Each robot has two waving paws, so 100 a year. The arm is a gesture more than a tool, but it should lift 20 g at its tip.

All from the shoulder's axis, in mm:
- It mounts on the outer face of a servo horn: a single blade 1.5 thick that reaches 18, with 2.2 holes at 9 and 15.5.
- The horn's centre screw has a head 3.8 across and 1.65 high on that same face. It goes in last and must stay reachable.
- The arm swings from 60 degrees below level, pointing forward, to 120 above.
- A tyre of 60 diameter turns in the same plane, its axle 15.9 behind and 57 below.
- Level and forward, the arm may reach 60 at most.
- The servo gives 0.05 N m continuously.
- Nothing should stick out of the outer face, which children touch.

Length is the main choice. At 50 mm the paw shows well in front of the body. 20 g at the tip asks for 0.02 × 9.81 × 0.05 = 0.01 N m, a fifth of what the servo gives. At the lowest angle an arm 11 mm wide passes the tyre by about 7 mm.

A flat strip of 3 mm plywood does it, laser-cut and painted. It weighs about a gram, so the servo hardly notices it.

The strip starts 3 mm from the axis, not on it. That leaves the centre screw's head, 1.9 mm in radius, free for the screwdriver with the arm already on its horn.

Two M2 screws at 9 and 15.5 mm fix it, so it can't turn on the blade. Their holes are drilled 2.2 mm and countersunk to 4.5 mm, which puts the heads flush with the outer face. A small V at the tip, 1.6 mm wide and 1.5 mm deep, marks the claws.

CAD program (build123d, mm):

```python
"""Arm. The origin is on the shoulder's axis; the arm starts clear of the horn's screw."""

from build123d import *

T = 3  # plywood
CORNER_R = 1
M2_CLEAR = 2.2
HORN_HOLES = (9, 15.5)  # drilled out for M2
ARM_W, ARM_ROOT, ARM_REACH = 11, 3, 50
CLAW_W, CLAW_DEEP = 1.6, 1.5
ARM_SINK_D = 4.5

with BuildPart() as arm:
    with BuildSketch() as plan:
        with Locations((ARM_ROOT, 0)):
            Rectangle(ARM_REACH - ARM_ROOT, ARM_W, align=(Align.MIN, Align.CENTER))
        fillet(plan.vertices(), CORNER_R / 2)
        Polygon((ARM_REACH, -CLAW_W / 2), (ARM_REACH, CLAW_W / 2), (ARM_REACH - CLAW_DEEP, 0), align=None, mode=Mode.SUBTRACT)
    extrude(amount=T)
    with Locations(*[(x, 0, T) for x in HORN_HOLES]):
        CounterSinkHole(M2_CLEAR / 2, ARM_SINK_D / 2, counter_sink_angle=90)

result = arm.part
```
